On a gantry's carriage two upright guide tubes rise high above the base plate, and an arm slides on them. A part on each side braces the tubes against tipping.

- Datum: top of the base plate, and the tubes' front faces; y runs backward.
- Tubes: 100 x 100 x 12 mm, ending 2,545 mm above the base plate. The part lies against a tube's outer face.
- The base plate allows 630 mm of depth.
- The arm and its load tip the tubes with about 9 kN m at rest and nearly twice that while the gantry accelerates, at any height.
- On one side an M12 screw passes through at y = 188, height 98, and pushes a gearbox sideways.
- On the other side six cables, up to 8 mm thick and 50 mm apart in an upright row, pass through at y = 345, centred at height 255.
- One shape should serve both sides.
- 24 a year.

The tubes are slim for their height: one has 4.7 million mm⁴. A 10 mm plate 595 mm deep has 10 × 595³ / 12 = 176 million, some 37 times as much, so the plates give the tower its stiffness.

The plate is laser-cut from S355. It starts 25 mm behind the tube's front and laps the tube by 75 mm, which leaves room for a weld on the face. It keeps its full depth for the first 830 mm and then tapers to 245 mm at the top, since deflection there depends mostly on what stands below. The taper also takes weight off the top of the carriage.

Both sides use the same plate, so each has the M12 thread for the gearbox's screw and the cable slot, although each side needs only one of them. The slot is 310 x 40 mm and upright, and takes the whole row of cables.

The model, in CadQuery:

```python
"""Tower side, drawn flat: x runs backward and y up; the tubes' front faces are at x = 2500, the base plate's top at y = 4450."""

import cadquery as cq

TRACK_H = 40
MOUNT_H = 135
GIRDER_H = 720
GIRDER_Z = 3530
GIRDER_TOP = GIRDER_Z + GIRDER_H
UNIT_FLANGE = 20
GUIDE_TOP = 6995
SEAT_CUT = 2  # what is milled off for the seats of runners and lift gearbox
TOWER_T = 10
TOWER_FRONT = 2525
TOWER_BACK = 3120
TOWER_KNEE = 5280
TOWER_NECK = 2770
BASE_Z = GIRDER_TOP + TRACK_H + MOUNT_H
BASE_T = 25
BASE_FRONT = 2625
TOWER_Z = BASE_Z + BASE_T
Z_DRIVE = (85, 4548)
DRIVE_PLATE_T = 25
DRIVE_PAD_T = 30 - SEAT_CUT
JACK_Y = BASE_FRONT + DRIVE_PLATE_T + DRIVE_PAD_T + UNIT_FLANGE / 2  # the screw that pushes the lift's pinion into mesh
BOX_BACK_Y = 2905
BOX_Z = 4705
GLAND_OUT = 60

cheek = (
    cq.Workplane("XY")
    .polyline([(TOWER_FRONT, TOWER_Z), (TOWER_BACK, TOWER_Z), (TOWER_BACK, TOWER_KNEE), (TOWER_NECK, GUIDE_TOP), (TOWER_FRONT, GUIDE_TOP)])
    .close()
    .pushPoints([(JACK_Y, Z_DRIVE[1])])
    .circle(12 / 2)
    .pushPoints([(BOX_BACK_Y - GLAND_OUT, BOX_Z)])
    .slot2D(310, 40, 90)  # cable way
    .extrude(TOWER_T)
)

result = cheek
```
